Each corner of a processor cooler has a sprung M3 screw with a 4 mm shank, and this part guides it through the rim. The rim is 1.6 mm of annealed copper with a 5.6 mm hole. On one side a spring of 8 mm outside diameter and 1.2 mm wire pushes towards the rim with up to 84 N, and a 5.4 mm step on the screw may land there too. On the other side a 7 mm clip on the screw comes to rest 3 mm beyond the rim, with 10 N. Fins leave 7 mm of room round the axis. The part is fixed to the rim at about 140 °C. Four per cooler makes 80,000 a year.

Soft copper would wear and dent under the wire's end, so a steel sleeve takes the spring and the clip. It is cold-headed from C10C, which suits 80,000 a year and wastes little metal, and nickel plated so that it takes solder.

The 8.4 mm flange, 0.8 mm thick, seats the whole spring. It bears on the rim over π/4 · (8.4² − 5.6²) = 31 mm², so 84 N make only 2.7 MPa.

The body is 5.5 mm across and enters the hole with 0.1 mm of play. It is 4.6 mm long: 1.6 through the rim and 3 beyond, where its end stops the clip. The bore is 4.2 mm, free on the shank. There is no undercut, so the header can form it, and a 0.2 mm chamfer leads it in.

The model, in FreeCAD:

```python
"""Bush. Guides the screw, and seats its spring and clip clear of the soft copper."""

import FreeCAD as App
import Part
from FreeCAD import Vector

PLATE_T = 0.8
BUSH_D = 5.5
BUSH_BORE = 4.2
BUSH_PROUD = 3
BUSH_FLANGE_D = 8.4
BUSH_FLANGE_T = 0.8

height = 2 * PLATE_T + BUSH_PROUD
base = Vector(0, 0, -BUSH_FLANGE_T)

flange = Part.makeCylinder(BUSH_FLANGE_D / 2, BUSH_FLANGE_T, base)
barrel = Part.makeCylinder(BUSH_D / 2, height)
top_edges = [e for e in barrel.Edges if e.BoundBox.ZMin > height - 0.01]
barrel = barrel.makeChamfer(0.2, top_edges)
bore = Part.makeCylinder(BUSH_BORE / 2, BUSH_FLANGE_T + height, base)

bush = flange.fuse(barrel).cut(bore)

result = bush
Part.show(result)
```
